Behind a servo motor's rear shield sits a resolver, which fitters adjust from the rear. A case is needed round it that also carries the connector plinth and stays in place during adjustment. Datum: the shield's rear face and the shaft axis.

- Shield: boss 89.8 mm across and 4 mm high; O-ring groove from 92.5 to 96.5 mm diameter in its face; M4 threads at 85 x 60 mm; a 3 mm dowel at radius 52.5 mm and 235 degrees, projecting 5 mm.
- Cover, 39 mm behind the datum: spigot 83.8 x 6 mm, O-ring groove from 86.5 to 90.5 mm, M4 screws on a 74 mm square reaching 8 mm in.
- Plinth on top, centred 19.5 mm behind the datum: M3 screws at 59 x 30 mm reaching 5.5 mm in, and two gaskets round openings of 20 x 24 mm, 35 mm apart.
- Motor leads rise into both openings.
- Earth: the power leads come from a 560 V bus, so the case must be earthed, by bare metal bearing on the shield and the plinth, and must pass the earth on to the cover.
- Splashing water, about 105 °C. 400 a year.

Two round registers inside and a flat roof outside suit a length of extruded 6063-T6, bored from both ends, then milled, tumbled and painted. Both end faces, both registers, the roof under the plinth, the screw seats and all threads are masked from the paint, which would insulate the case from earth and use up the registers' play.

The shield's O-ring groove sets the width. It reaches 96.5 mm, so a 97 mm square just covers it at the middle of each flat. The 90 mm bore fits the boss with 0.2 mm of play, enough for a case that carries no bearing. It narrows to 84 mm for the cover's spigot.

The roof is faced flat for the gaskets; shallow grooves run along the two sides only. Two windows of 20 x 24 mm break through into the bore, with 5 mm corners, so the leads turn upward in open space.

Four through holes at 85 x 60 mm, with sunk heads, fasten this case to the shield. The cover has its own threads on the 74 mm square. So the cover comes off while the case stays put and the resolver is set.

The model, in CadQuery:

```python
"""Rear housing."""

import math
import cadquery as cq

LEAD_IN = 0.5
DRILL_POINT = 140
PITCH = {2.5: 0.45, 3: 0.5, 4: 0.7, 5: 0.8, 8: 1.25}
TAP_DRILL = {2.5: 2.05, 3: 2.5, 4: 3.3, 5: 4.2, 8: 6.8}
CLEARANCE = {2.5: 2.9, 3: 3.4, 4: 4.5, 5: 5.5}
GROOVE_W, GROOVE_DEPTH = 10.5, 1.2
REGISTER_L = 6
DOWEL_D = 3
DOWEL_DEPTH = 6.5
DOWEL_PLAY = 0.1
DOWEL_ANGLE = 235
REAR_DOWEL_R = 52.5
REAR_W = 97
REAR_CORNER_D = 120
REAR_L = 39
REAR_BORE = 90
REAR_GROOVES_APART = 44
REAR_SCREWS = (85, 60)
REAR_M = 4
REAR_SINK_D = 8
REAR_SINK = 7
COVER_T = 6
COVER_SQUARE = 74
COVER_M, COVER_SCREW_L = 4, 10  # length
COVER_SINK = 4
COVER_SEAT_D = 84
PLINTH_H = 15
PLINTH_SCREWS = (59, 30)
PLINTH_M, PLINTH_SCREW_L = 3, 16  # length
PLINTH_SINK = 4.5
WINDOW_W = 20
WINDOW_L = 24
WINDOW_R = 5
CONNECTORS_APART = 35
COVER_THREAD = COVER_SCREW_L - (COVER_T - COVER_SINK) + 2 * PITCH[COVER_M]
PLINTH_THREAD = PLINTH_SCREW_L - (PLINTH_H - PLINTH_SINK) + 2 * PITCH[PLINTH_M]


def polar(r, angle):
    return r * math.cos(math.radians(angle)), r * math.sin(math.radians(angle))


def corners(w, h=None):
    return [(sx * w / 2, sy * (h or w) / 2) for sx, sy in ((1, 1), (-1, 1), (-1, -1), (1, -1))]


REAR_DOWEL = polar(REAR_DOWEL_R, DOWEL_ANGLE)
CONNECTOR_XS = (-CONNECTORS_APART / 2, CONNECTORS_APART / 2)
CONNECTOR_SPOTS = [(x, 0) for x in CONNECTOR_XS]


def turned(points):
    """A piece turned about Z from its (radius, z) outline."""
    return cq.Workplane("XZ").polyline(points).close().revolve(360, (0, 0), (0, 1))


def drilled(d, depth):
    """A drilled hole with its pointed end, going down from the origin."""
    tip = d / 2 / math.tan(math.radians(DRILL_POINT / 2))
    return turned([(0, 0), (d / 2, 0), (d / 2, -depth), (0, -depth - tip)])


def tapped(m, depth):
    """A threaded hole and the tap drill's hole beyond it."""
    r = TAP_DRILL[m] / 2
    end = depth + 2 * PITCH[m]
    tip = r / math.tan(math.radians(DRILL_POINT / 2))
    return turned([(0, 0), (m / 2, 0), (m / 2, -depth), (r, -depth), (r, -end), (0, -end - tip)])


def on_face(face, points, hole):
    """The same hole at each of the points of a face."""
    return face.pushPoints(points).eachpoint(lambda loc: hole.val().moved(loc), True)


WINDOW_DEPTH = REAR_W / 2 - math.floor(math.sqrt(REAR_BORE ** 2 - (CONNECTORS_APART + WINDOW_W) ** 2) / 2)

front = cq.Workplane("XY", origin=(0, 0, REAR_L))
dowel_face = cq.Workplane(cq.Plane((REAR_DOWEL[0], REAR_DOWEL[1], 0), (1, 0, 0), (0, 0, -1)))
roof = cq.Workplane(cq.Plane((0, REAR_W / 2, REAR_L / 2), (1, 0, 0), (0, 1, 0)))

housing = turned([
    (REAR_CORNER_D / 2, 0),
    (REAR_CORNER_D / 2, REAR_L),
    (COVER_SEAT_D / 2 + LEAD_IN, REAR_L),
    (COVER_SEAT_D / 2, REAR_L - LEAD_IN),
    (COVER_SEAT_D / 2, REAR_L - REGISTER_L),
    (REAR_BORE / 2, REAR_L - REGISTER_L),
    (REAR_BORE / 2, LEAD_IN),
    (REAR_BORE / 2 + LEAD_IN, 0),
]).intersect(cq.Workplane("XY").box(REAR_W, REAR_W, REAR_L, centered=(True, True, False)))

# two grooves a side
groove_y = REAR_GROOVES_APART / 2
grooves = (
    cq.Workplane("XY")
    .polyline([
        (REAR_W / 2, groove_y - GROOVE_W / 2),
        (REAR_W / 2, groove_y + GROOVE_W / 2),
        (REAR_W / 2 - GROOVE_DEPTH, groove_y + GROOVE_W / 2 - GROOVE_DEPTH),
        (REAR_W / 2 - GROOVE_DEPTH, groove_y - GROOVE_W / 2 + GROOVE_DEPTH),
    ])
    .close()
    .extrude(REAR_L)
    .mirror("XZ", union=True)
    .mirror("YZ", union=True)
)
housing = housing.cut(grooves)

housing = (
    housing.copyWorkplane(front)
    .pushPoints(corners(*REAR_SCREWS))
    .cboreHole(CLEARANCE[REAR_M], REAR_SINK_D, REAR_SINK)
)
housing = housing.cut(on_face(front, corners(COVER_SQUARE), tapped(COVER_M, COVER_THREAD)))
housing = housing.cut(on_face(dowel_face, [(0, 0)], drilled(DOWEL_D + DOWEL_PLAY, DOWEL_DEPTH)))

# The openings for the receptacles' leads
windows = (
    roof.pushPoints(CONNECTOR_SPOTS)
    .rect(WINDOW_W, WINDOW_L)
    .extrude(-WINDOW_DEPTH)
    .edges("|Y")
    .fillet(WINDOW_R)
)
housing = housing.cut(windows)
housing = housing.cut(on_face(roof, corners(*PLINTH_SCREWS), tapped(PLINTH_M, PLINTH_THREAD)))

result = housing
```
